- A standing axle on which a gear countershaft turns, inside a robot's wrist gearboxes. Two per arm, 1,200 a year.
- Two needle cages, 12 x 15 x 15 mm, run directly on it.
- It spans two walls 33 mm apart. One has a blind 11 mm seat, 5 mm deep, with an M4 thread in its floor. The other has an open 11 mm seat in line with it, with at least 5.5 mm of depth before a sealing cap.
- Gear forces at peak: 2.0 kN at 7 mm from one wall, 0.6 kN at 28 mm.
- The gears' teeth are not ground. Once the gearbox is shut, the countershaft's centre must still be adjustable by at least 0.1 mm each way, from outside, and must then stay put under load.

Adjustment after closing is what shapes this axle. Its raceway, 12 mm across and 32.6 long, is ground 0.15 mm off the line of its two 10.99 mm ends, so turning the axle moves the countershaft by up to 0.15 mm each way.

So small a throw also locks itself. The load turns the axle with a lever of 0.15 mm, while friction in the seats, at 0.1, resists with 0.1 x 5.5 = 0.55 mm.

A slit 3 mm wide across the outer end takes the setting key. A 4.5 mm hole runs right through for an M4 screw, whose head sinks into a 7.5 mm counterbore and pulls the axle against the blind seat's floor.

Needles run on the surface itself, hence 100Cr6, turned, hardened and ground. Bending at peak is about 70 MPa.

CAD program (FreeCAD, mm):

```python
"""First axle."""

import FreeCAD as App
import Part
from FreeCAD import Vector

LEAD_IN = 0.5
EASY = 0.01  # the axle's ends are this much under their seats, and its raceway half as much under the needle cages' nominal bore
CLEAR = {3: 3.4, 4: 4.5, 5: 5.5, 6: 6.6, 8: 9, 10: 11, 12: 13.5, 16: 18}

FIRST_CAGE = (12, 15, 15)
GEAR_ROOM = 33
ECCENTRIC, RACE_STOCK, AXLE_SUNK = 0.15, 0.5, 5  # so small a throw locks itself in its seats


def turned(d, start, end):
    """A round bar about z, with a lead-in on both ends."""
    bar = Part.makeCylinder(d / 2, end - start, Vector(0, 0, start))
    return bar.makeChamfer(LEAD_IN, [e for e in bar.Edges if isinstance(e.Curve, Part.Circle)])


d = FIRST_CAGE[0]
bottom, top = -4.5, GEAR_ROOM + AXLE_SUNK
start, end = 0.2, GEAR_ROOM - 0.2
blank = d + RACE_STOCK

ends = turned(d - 1 - EASY, bottom, top)
raceway = turned(blank, start, end).common(
    Part.makeCylinder((blank - RACE_STOCK - EASY / 2) / 2, end - start, Vector(ECCENTRIC, 0, start)))
axle = ends.fuse(raceway)

# screw hole
axle = axle.cut(Part.makeCylinder(CLEAR[4] / 2, top - bottom + 2, Vector(0, 0, bottom - 1)))
axle = axle.cut(Part.makeCylinder(7.5 / 2, 4.5, Vector(0, 0, bottom)))

# slit for the setting key
axle = axle.cut(Part.makeBox(18, 3, 1.5, Vector(-9, -1.5, bottom)))

result = axle
Part.show(result)
```
